Background: on a tracked robot, a cover shields the springs and carrier inside each track's loop from gateposts and kicks. One is needed left and one right, 200 a year in all.

Datum: the middle of three posts. x runs to the rear, z up.

- Posts, tapped M6: (-443, 10), (0, 0) and (197, -8). Their ends lie in one plane, 3.8 mm outside the screw heads on the wheel caps.
- Stay inside the track's loop, so that the belt can be inspected. It runs round a wheel of 110 mm radius at (-616, -27), a roller of 57 mm at (-140, 94), and a sprocket of 155 mm at (477, -100).
- Leave everything lower than z = -125 open for the road wheels.
- Snagged at its front end, it must take 300 N outward without staying bent.
- Edges must not cut hands or hoses.

All three posts end in one plane and nothing stands past them, so a flat plate does the job, laser-cut from 5052 and powder coated.

The front end reaches 235 mm past its post. A 300 N snag bends the plate there with 70 N m. Across about 200 mm of net height, 5 mm sheet sees 85 MPa, well under its yield of some 190. At 3 mm it would be 235 MPa and stay bent.

The upper edge follows the belt and stays 12 mm or more inside it. The lower edge steps down at the front to z = -121 and runs at -86 behind. Corners are rounded to 14 mm.

Three 6.6 mm holes take the screws. A router chamfers the outline by 0.4 mm on both faces. With both faces alike, one part turned over serves left and right.

The part in build123d (millimetres):

```python
"""Side plate. x runs to the rear and y up, as the brief's z; the origin lies 58 ahead of the middle post and 330 below it."""

from build123d import *

SIDE_PLATE_T = 5
EDGE_BREAK = 0.4  # round both faces of the side plate
SIDE_POSTS = [(-385, 340), (58, 330), (255, 322)]
SIDE_PLATE = [(-618, 262), (-566, 209), (-312, 209), (-284, 244), (548, 244), (584, 285), (584, 335), (548, 372), (-78, 465), (-540, 390), (-600, 355), (-620, 318)]
DOWN = (Align.CENTER, Align.CENTER, Align.MAX)


def outline(*corners, r=0, on=Plane.XY):
    """A polygon of (x, y) or (x, y, radius); r rounds the corners that give none."""
    with BuildSketch() as sketch:
        points = [c[:2] for c in corners]
        clockwise = sum(a[0] * b[1] - a[1] * b[0] for a, b in zip(points, points[1:] + points[:1])) < 0
        Polygon(*(points[::-1] if clockwise else points), align=None)
        for corner in corners:
            if radius := corner[2] if len(corner) > 2 else r:
                fillet(sketch.vertices().sort_by_distance((*corner[:2], 0))[0], radius)
    return on * sketch.sketch.face()


def holes(d, depth, points=((0, 0),), on=Plane.XY):
    """Drills into the piece being built, against the normal of a plane or place."""
    with Locations(*[(on.location if isinstance(on, Plane) else on) * Pos(*p) for p in points]):
        Cylinder(d / 2, depth, align=DOWN, mode=Mode.SUBTRACT)


def side_plate_blank():
    with BuildPart(mode=Mode.PRIVATE) as blank:
        extrude(outline(*SIDE_PLATE, r=14), SIDE_PLATE_T)
        holes(6.6, SIDE_PLATE_T, SIDE_POSTS, Plane.XY.offset(SIDE_PLATE_T))
    return blank.part


with BuildPart() as plate:
    add(side_plate_blank())
    chamfer([edge for face in plate.faces().filter_by(Axis.Z) for edge in face.outer_wire().edges()], EDGE_BREAK)

result = plate.part
```
